A small plunger pump oils the gearbox of our milling machine. It is worked by the input shaft, and the part between shaft and plunger is yours.

The shaft is plain here, 25.8 mm thick, and turns at 1440 rpm. The plunger is 10 mm across, lies level and points at the shaft's axis. A spring presses it inward. Its tip must swing 3 mm each way about a point 20 mm from the axis, which gives 0.7 l/min. The pump's barrel ends 34 mm from the axis. Along the shaft there is plenty of room: splines begin 95 mm behind the plunger's axis, and the gear room's front wall is 105 mm in front of it.

In assembly the part waits in the gear room while the shaft is pushed through it from behind. It can then be reached from the side. It must neither turn nor creep on the shaft. One per machine, 200 machines a year.

A round disc set off centre gives the stroke. It is 40 mm across with its bore 3 mm out of the middle, so the plunger's tip moves between 17 and 23 mm from the shaft's axis. The barrel stays 11 mm clear.

The bore is 25.82 mm, which lets the shaft slide through by hand. An M6 set screw then holds the disc. It sits on the thick side, where the wall is 10.1 mm; on the thin side there are only 4.1 mm for the thread.

The disc is 26 mm long for the screw's sake. The plunger's track ends 5 mm behind its axis, and the screw's hole begins 5 mm further back, so the plunger never runs over it.

It is turned from C45 bar about the cam's own axis, and the bore is milled afterwards. The unbalance is small: the solid disc's 0.26 kg x 3 mm at 1440 rpm pulls with 18 N, so I add no counterweight.

The model, in build123d:

```python
"""Pump eccentric. z runs backward along the shaft's axis; the plunger's axis lies at z = 235."""

import math
from build123d import *

UP = (0, 0, 1)
FRONT = (0, -1, 0)
BACK = (0, 1, 0)
RIGHT = (1, 0, 0)
LEFT = (-1, 0, 0)
CUT = Mode.SUBTRACT
HERE = Location()


def on(x, y, z, way=UP, spin=0):
    """A seat: its z points along way, and on upright faces its y points up."""
    across = {RIGHT: BACK, LEFT: FRONT, BACK: LEFT}.get(way, RIGHT)
    return Plane((x, y, z), across, way).location * Rot(0, 0, spin)


PRESS = 0.02
PUMP_THROW = 3
ECCENTRIC_Y = (228, 254)


def outline(points):
    """A sketch through the corners (u, v) or (u, v, radius)."""
    corners, path = [Vector(p[0], p[1]) for p in points], []
    for k, (point, here) in enumerate(zip(points, corners)):
        if len(point) < 3:
            path.append((here,))
            continue
        before, after = (corners[k - 1] - here).normalized(), (corners[(k + 1) % len(corners)] - here).normalized()
        half = math.acos(before.dot(after)) / 2
        leg = point[2] / math.tan(half)
        path.append((here + before * leg, here + (before + after).normalized() * (point[2] / math.sin(half) - point[2]), here + after * leg))
    return joined(path)


def joined(path):
    """A face bounded by corners and three-point arcs, with straight lines between them."""
    edges = []
    for this, following in zip(path, path[1:] + path[:1]):
        if len(this) == 3:
            edges.append(Edge.make_three_point_arc(*this))
        if (Vector(this[-1]) - Vector(following[0])).length > 1e-5:
            edges.append(Edge.make_line(this[-1], following[0]))
    return Face(Wire(edges))


def pattern(solid, seats, mode):
    add([solid.moved(seat) for seat in (seats if isinstance(seats, list) else [seats])], mode=mode)


def rod(d, z0, z1, seats=HERE, mode=Mode.ADD):
    pattern(Solid.make_cylinder(d / 2, z1 - z0, Plane.XY.offset(z0)), seats, mode)


def bore(d, z0, z1, seats=HERE):
    rod(d, z0, z1, seats, CUT)


def turned(points, seats=HERE, mode=Mode.ADD):
    """A profile (radius, z) revolved about each seat's axis."""
    pattern(Solid.revolve(outline(points).moved(Plane.XZ.location), 360, Axis.Z), seats, mode)


def stepped(start, *steps, hole=0, edge=0.5, seats=HERE, mode=Mode.ADD):
    """A shaft or bore from start, in steps of (diameter, up to z); a shaft is chamfered at both ends."""
    edge, points, z = edge * (mode != CUT), [], start
    for d, end in steps:
        points, z = points + [(d / 2, z), (d / 2, end)], end
    if edge:
        points = [(points[0][0] - edge, start), (points[0][0], start + edge), *points[1:-1], (points[-1][0], z - edge), (points[-1][0] - edge, z)]
    r, lead_in = hole / 2, edge * (hole > 0)
    turned([(r + lead_in, start), *points, (r + lead_in, z), *([(r, z - lead_in), (r, start + lead_in)] if lead_in else [])], seats, mode)


ECCENTRIC_SCREW = on(22.9, 0, ECCENTRIC_Y[1] - 6, RIGHT)

with BuildPart() as eccentric:
    stepped(ECCENTRIC_Y[0], (40, ECCENTRIC_Y[1]), seats=Pos(PUMP_THROW, 0, 0))
    bore(25.8 + PRESS, *ECCENTRIC_Y)
    bore(6, -12, 1, ECCENTRIC_SCREW)

result = eccentric.part
```
